- Closes the rear of a robot's rising lift column, to keep fingers and paint mist out.
- Datum: the top edge of the column's lower back plate as z = 0; x = 0 on the rear faces of two upright beams, 40 wide, centred at y ±55.
- Side covers stand with inner faces at y ±128. The head plate begins at z 775.
- A chain sheave, 94 across and 60 wide, turns on an axis at z 720 and x 20, and so stands out through this plane.
- A hood covers the sheave from behind, from z 670 up; its sides stand at y ±35 to ±37.
- The roof's edge passes at x −22.
- No load but a hand's push; its weight is lifted at every stroke.
- 100 a year.

Nothing loads this piece, so it is a flat 2 mm sheet of DC01, laser cut without a bend. It weighs about 3 kg. Lying against the rear of both beams it stays 20 mm clear of the roof's edge as the column moves.

It is 254 wide, which leaves 1 mm to each side cover, and 772 high, which leaves 3 mm under the head plate. Stitch welds to the beams hold it without screw heads on the moving side, and long seams would buckle a sheet this thin.

The sheave needs a way through. A notch 70 wide runs from z 670 out to the top edge and leaves 5 mm on each side of the sheave. The hood closes that notch from behind. The sheet is powder coated together with the column.

The part in FreeCAD (millimetres):

```python
"""Column back."""

import FreeCAD as App
import Part
from FreeCAD import Vector


SKIN = 2
GAP = 1
GUIDE_HIGH = 40
BEAM_WIDE = 40
BLOCK_CUT = 2
MAST_SEAT = -106
BACK_X = (MAST_SEAT + GUIDE_HIGH - BLOCK_CUT, MAST_SEAT + GUIDE_HIGH + 10)
COLUMN_Y = 55
COLUMN_Z = (557, 1750)
BACK_TOP = 975
COVER_HALF = 130
SHEAVE_HOOD = (-92, 1645)


SHEAVE_ROOM = COLUMN_Y - BEAM_WIDE / 2


def make_column_back():
    """Stitch welded behind the beams, from the back plate up; open only where the sheave stands through it.

    Drawn in the robot's frame: the brief's z = 0 lies at z 975 here, and its x = 0 at x -56."""
    x, top = BACK_X[1] - SKIN, COLUMN_Z[1] - 3
    half = COVER_HALF - SKIN - GAP
    sheet = Part.makeBox(SKIN, 2 * half, top - BACK_TOP, Vector(x, -half, BACK_TOP))
    opening = Part.makeBox(SKIN, 2 * SHEAVE_ROOM, top + 10 - SHEAVE_HOOD[1], Vector(x, -SHEAVE_ROOM, SHEAVE_HOOD[1]))
    opening = opening.makeFillet(4, [e for e in opening.Edges if e.BoundBox.XLength > SKIN / 2])
    return sheet.cut(opening)


result = make_column_back()
Part.show(result)
```
